- Two of these cushion the ends of a vertical ball-screw lift if the servo overruns.
- Each sits round the 12 mm screw, on the flat face of a bearing housing 44 wide with a 16 mm hole in it. It is glued there, since the upper one hangs under its housing.
- The nut strikes it: with a 40 mm flange at the lower end, with a 24 mm round body at the upper end. One part must serve both. Four M4 cap screws on a 32 mm circle hold the flange; their heads, 7 mm across, stand 4 mm out of it toward the housing.
- At the servo's last position the nut is 8 mm from the housing's face. At least 1 mm must stay free.
- Moving mass about 12 kg, at up to 250 mm/s. The drive can push with 680 N at its peak.
- Some grease from the screw; 15 to 30 °C.
- 800 a year.

With 8 mm between nut and housing, a 6 mm ring leaves 2 mm free in normal running.

The outside is 24 mm, the size of the smaller nut face, so the same ring is fully covered at both ends. The flange's screw heads leave a circle of 25 mm, and so pass the unloaded ring with 0.5 mm; a stepped plug, 14 and 16 mm, centres it on the housing's hole while the glue sets. When the flange meets the ring, the heads are 2 mm from the housing, so the nut must stop within that. The 14 mm bore keeps 1 mm clear of the turning screw. On the housing the ring bears between 16 and 24 mm, which is 251 mm². At the lower end the drive's peak of 680 N and the weight of 120 N then press it with 3.2 MPa, a modest load for polyurethane, which also stands grease. A strike at full speed loads it more. The moving mass brings ½ × 12 kg × (0.25 m/s)² = 0.38 J, the turning screw, pulleys and motor about 0.4 J, and the drive and the weight go on pushing with 800 N. In polyurethane of 95 Shore A, with a modulus of about 45 MPa, the ring is a spring of 45 × 251 / 6 = 1880 N/mm. It stops the nut after about 1.44 mm, where it has taken ½ × 1880 × 1.44² = 1950 N mm, against 780 + 800 × 1.44 = 1930 N mm brought in. The force is then 2700 N, or 10.8 MPa, which the ring bears in a rare overrun, and the screw heads stay about 0.5 mm off the housing. Softer sheet would let them strike it: to stop the nut within 2 mm, the ring needs 2 × (780 + 800 × 2) / 2² = 1190 N/mm, which is a modulus of 28 MPa, or about 93 Shore A. Sheet sold as 95 may be 90, so its hardness is measured before it is cut, and sheet under 93 is turned down. Squeezed by 1.44 mm, the ring also spreads to about 26 mm and presses against the screw heads. They may nick it, so it is looked over after such a strike, and changed if it is cut.

A plain flat ring needs no mould. It is cut from 6 mm sheet by water jet, which suits 800 a year; a steel-rule die would dish the edges of sheet so hard.

The part in build123d (millimetres):

```python
"""Lift buffer."""

from build123d import *

NUT_D = 24
BUFFER_T = 6
BUFFER_BORE = 14
CUT = Mode.SUBTRACT
STANDING = (Align.CENTER, Align.CENTER, Align.MIN)


def span(size):
    """From and to: a single size lies about zero."""
    return sorted(size) if isinstance(size, tuple) else (-size / 2, size / 2)


def disc(d, z, mode=Mode.ADD, at=(Pos(),)):
    """A cylinder along the z of each place."""
    start, end = span(z)
    with Locations(*[place * Pos(0, 0, start) for place in at]):
        Cylinder(d / 2, end - start, align=STANDING, mode=mode)


bore = BUFFER_BORE
outside = NUT_D
height = BUFFER_T

with BuildPart() as ring:
    disc(outside, (0, height))
    disc(bore, (0, height), CUT)

result = ring.part
```
